In a gas regulator, a spring presses on a thin metal diaphragm and line pressure pushes back from below. The part wanted here, 1,000 a year, passes the force between them. Heights are from the diaphragm's upper face with the valve shut.

- Diaphragm: 0.12 mm foil, flat inside 20 mm diameter, then a ring wave 0.5 mm high out to its clamped edge at 38 mm.
- Spring: 15 mm inside, 23 mm outside, lower end at 3 mm, up to 740 N.
- Surrounding ring: 30.3 mm bore, up to 3.5 mm high.
- Bonnet: flat face at 3.5 mm, outside 26.4 mm diameter; it stops the part's rise.
- Travel: 0.5 mm up and 0.5 mm down.
- The valve's 1.5 mm nose pushes up at the centre, through the foil, with up to 258 N.
- The line must still reach 7 bar.
- Outside air, no process gas, -40 to +74 °C.

The foil decides the underside. A flat foot of 20 mm matches its flat centre, and from there a 9 mm radius curves up to the rim. At rest the wave hangs free; when gas pushes it up, it meets a round back, not an edge.

The foot also sets the working area. Midway between 20 and 38 mm lies 29 mm, or 660 mm², so the line reaches (740 - 258) / 660 = 0.73 MPa, or 7.3 bar. A 22 mm foot would give 6.8 bar and miss the target.

The spring's mean diameter is 19 mm, so its load comes down within the foot. A 14.5 mm boss, 2.5 mm high, centres it. The 30 mm rim has 0.15 mm of play all round in the ring, and its top at 3 mm leaves the 0.5 mm of rise.

I turn it from 303: it cuts freely, resists rust in outside air, and never touches the pure gas.

CAD program (build123d, mm):

```python
"""Diaphragm plate."""

from math import sqrt
from build123d import *

EDGE = 0.3
BACKING_R = 9
PLATE_D, PLATE_FOOT_D, PLATE_H, GUIDE_D, GUIDE_H = 30, 20, 3, 14.5, 2.5
UP = (Align.CENTER, Align.CENTER, Align.MIN)


def rod(d, z0, z1, mode=Mode.ADD, top=None):
    """A round feature on the axis; with top it tapers to that diameter."""
    with Locations((0, 0, z0)):
        if top is None:
            Cylinder(d / 2, z1 - z0, align=UP, mode=mode)
        else:
            Cone(d / 2, top / 2, z1 - z0, align=UP, mode=mode)


def sag(radius, d):
    """Height of a spherical cap of this diameter."""
    return radius - sqrt(radius ** 2 - d ** 2 / 4)


def rims(piece, *places):
    """The round edges about the axis at these (diameter, height)."""
    return [e for e in piece.edges().filter_by(GeomType.CIRCLE) if any(abs(2 * e.radius - d) + (e.arc_center - Vector(0, 0, z)).length < 0.01 for d, z in places)]


with BuildPart() as plate:
    with BuildSketch(Plane.XZ):
        with BuildLine():
            backing = TangentArc((PLATE_FOOT_D / 2, 0), (PLATE_D / 2, sag(BACKING_R, PLATE_D - PLATE_FOOT_D)), tangent=(1, 0))
            Polyline(backing @ 1, (PLATE_D / 2, PLATE_H), (0, PLATE_H), (0, 0), backing @ 0)
        make_face()
    revolve(axis=Axis.Z)
    rod(GUIDE_D, PLATE_H, PLATE_H + GUIDE_H)
    chamfer(rims(plate, (GUIDE_D, PLATE_H + GUIDE_H)), EDGE)

result = plate.part
```
